We need a fixed axle for the toothed idler wheel at the far end of a belt drive.

- Datum: the plate's face. The axle stands square on it, in a tapped M6 through hole. Plates are 8, 10 or 12 mm thick, and nothing may stick out behind.
- The wheel has a 5 mm bore and is 18.7 mm long. Its lower face runs 4.15 mm above the plate, which puts the belt's middle at 13.5 mm. Its bearings' inner rings measure 6.9 mm outside; only these may be touched.
- A carriage passes 26 mm above the plate.
- At peak, each of the two belt runs pulls with 190 N in the same direction, so the wheel carries 380 N.
- The wheel must come off for service while the axle stays in place.

Dry indoor use. 1,800 a year.

The load bends a thin cantilever, so strength comes first. At the thread relief, 4.6 mm across, 380 N × 15 mm gives about 600 MPa if the collar's support is ignored. Mild steel would yield. 42CrMo4, quenched and tempered, yields above 650 MPa.

Every feature is round about one axis, so the part is turned from bar; only the two flats are milled. It is blackened against rust.

- An 8 mm stud ends flush with the thinnest plate.
- A 12 mm collar seats on the plate, and the relief lets it seat fully. Flats 10 mm apart take a spanner.
- A 6.8 mm neck ends at 4.15 mm and touches only the inner ring.
- The 4.99 mm journal slides into the bore.
- A groove at 23.2 mm takes an E-clip, with a spacer ring of 5 mm bore, 6.8 mm outside and 0.3 mm thick under it, leaving the wheel up to 0.15 mm of play. The clip is about 9 mm across and the 6.9 mm inner ring ends flush with the wheel, so without the spacer the clip would reach 1 mm too far out all round and rub on the turning wheel. The assembly's designer is asked to add the spacer, one to each axle.
- The top, at 25.3 mm, clears the carriage by 0.7 mm.

The part in build123d (millimetres):

```python
"""Idler axle. Screwed down on its collar, with thread locker."""

from build123d import *

SIGNS = (-1, 1)
LEAD_IN = 0.4
RELIEF_W = 1.5
BELT_H = 13.5
PULLEY_FACE = 16.3
PULLEY_FLANGE = 1.2
IDLER_L = PULLEY_FACE + 2 * PULLEY_FLANGE
IDLER_BORE = 5
IDLER_Z, JOURNAL_D = BELT_H - IDLER_L / 2, IDLER_BORE - 0.01
AXLE_STUD, AXLE_STUD_L, AXLE_RELIEF_D, AXLE_COLLAR_D, AXLE_COLLAR_H, AXLE_FLATS, AXLE_NECK_D, AXLE_TOP = 6, 8, 4.6, 12, 3.5, 10, 6.8, 25.3
CLIP_GROOVE_D = 4
CLIP_GROOVE_W = 0.8
SPACER_T = 0.3  # the ring under the clip, which keeps it off the turning wheel
CLIP_Z = IDLER_Z + IDLER_L + SPACER_T + 0.05


def block(xs, ys, zs, mode=Mode.ADD):
    with Locations(tuple(sum(ends) / 2 for ends in (xs, ys, zs))):
        Box(*(abs(b - a) for a, b in (xs, ys, zs)), mode=mode)


def about(size, middle=0):
    return middle - size / 2, middle + size / 2


def spanner_flats(across, zs):
    for s in SIGNS:
        block((s * across / 2, s * across), about(2 * across), zs, Mode.SUBTRACT)


def turned(*outline):
    """Revolves an outline of (radius, z) about z."""
    with BuildSketch(Plane.XZ) as half:
        Polygon(*outline, align=None)
    revolve(half.sketch, Axis.Z)


stud, relief, collar, neck, journal, groove = AXLE_STUD / 2, AXLE_RELIEF_D / 2, AXLE_COLLAR_D / 2, AXLE_NECK_D / 2, JOURNAL_D / 2, CLIP_GROOVE_D / 2
with BuildPart() as axle:
    turned((0, -AXLE_STUD_L), (stud - LEAD_IN, -AXLE_STUD_L), (stud, LEAD_IN - AXLE_STUD_L), (stud, -RELIEF_W), (relief, -RELIEF_W), (relief, 0), (collar, 0), (collar, AXLE_COLLAR_H), (neck, AXLE_COLLAR_H),
           (neck, IDLER_Z), (journal, IDLER_Z), (journal, CLIP_Z), (groove, CLIP_Z), (groove, CLIP_Z + CLIP_GROOVE_W), (journal, CLIP_Z + CLIP_GROOVE_W), (journal, AXLE_TOP - LEAD_IN),
           (journal - LEAD_IN, AXLE_TOP), (0, AXLE_TOP))
    spanner_flats(AXLE_FLATS, (0, AXLE_COLLAR_H))

result = axle.part
```
